- Job: hinge a trailing castor arm under the steel deck of a restaurant robot.
- Datum: the middle of the hinge pin; x along the pin, y backward, z up.
- The pin is 10 mm in diameter. The arm on it is 66 mm wide over its bushes' flanges, and reaches 12 mm above the pin's axis. It swings about 2 degrees.
- The deck's underside is at z = 20. The deck is 12 mm thick and can be reached from above.
- Keep within x = ±42 and behind y = −32, where cables pass. A gearhead lies below z = −18.
- Worst load, with the robot's weight on one castor: about 500 N down at one end of the arm's hinge and 450 N up at the other.
- Indoors, on floors that are mopped.
- 300 a year.

The pin needs a bearing at each end, and both must stay in line. One U-shaped bracket does this: 4 mm S235 sheet, laser-cut, bent twice, then reamed 10 mm through both ears in one pass. Zinc plating suits the wet floor.

The ears stand 67 mm apart inside, which leaves the arm 0.5 mm a side. The web lies against the deck with its underside at z = 16, 4 mm above the arm. The ears end at z = −13, 5 mm above the gearhead, with their lower corners rounded to 10 mm.

Four M4 screws come down through the deck into threads in the web, so no nuts are needed in the narrow space. With 500 N pulling one ear down, 17.5 mm outside the screws, the web between their holes sees 500 × 17.5 / 91 = 96 MPa, well under the steel's 235.

The model, in FreeCAD:

```python
"""Pivot support. Origin in the middle of the pin."""

import FreeCAD as App
import Part
from FreeCAD import Vector

SIDES = (1, -1)  # left, right
DOWN = Vector(0, 0, -1)
LEFT = Vector(1, 0, 0)
SUPPORT_T = 4
PIVOT_Z = 101
ARM_SPAN = 64
PIN_D = 10
SUPPORT_SPAN, SUPPORT_Y = ARM_SPAN + 3 + 2 * SUPPORT_T, (-24, 18)
SUPPORT_HOLES = [(i * 18, y) for i in SIDES for y in (-16, 10)]
PLATE_T = 6
BOTTOM_Z = 70
SHORT_PILLAR = 45
MIDDLE_Z = BOTTOM_Z + PLATE_T + SHORT_PILLAR


def rod(at, way, d, length):
    return Part.makeCylinder(d / 2, length, Vector(*at), way)


def block(width, bottom, top, r):
    """A block as deep as the support, with its upper edges along y rounded to r."""
    front, back = SUPPORT_Y
    box = Part.makeBox(width, back - front, top - bottom, Vector(-width / 2, front, bottom))
    edges = [e for e in box.Edges
             if abs(e.CenterOfMass.z - top) < 0.001 and abs(e.CenterOfMass.x) > 0.001]
    return box.makeFillet(r, edges)


bottom, web = -13, MIDDLE_Z - PIVOT_Z

# the folded sheet, with bends of inner radius SUPPORT_T
support = block(SUPPORT_SPAN, bottom, web, 2 * SUPPORT_T).cut(
    block(SUPPORT_SPAN - 2 * SUPPORT_T, bottom, web - SUPPORT_T, SUPPORT_T))

# lower corners of the ears
corners = [e for e in support.Edges
           if abs(e.CenterOfMass.z - bottom) < 0.001
           and min(abs(e.CenterOfMass.y - y) for y in SUPPORT_Y) < 0.001]
support = support.makeFillet(10, corners)

support = support.cut(rod((-SUPPORT_SPAN, 0, 0), LEFT, PIN_D, 2 * SUPPORT_SPAN))
for x, y in SUPPORT_HOLES:
    support = support.cut(rod((x, y, web), DOWN, 4, SUPPORT_T))

result = support
Part.show(result)
```
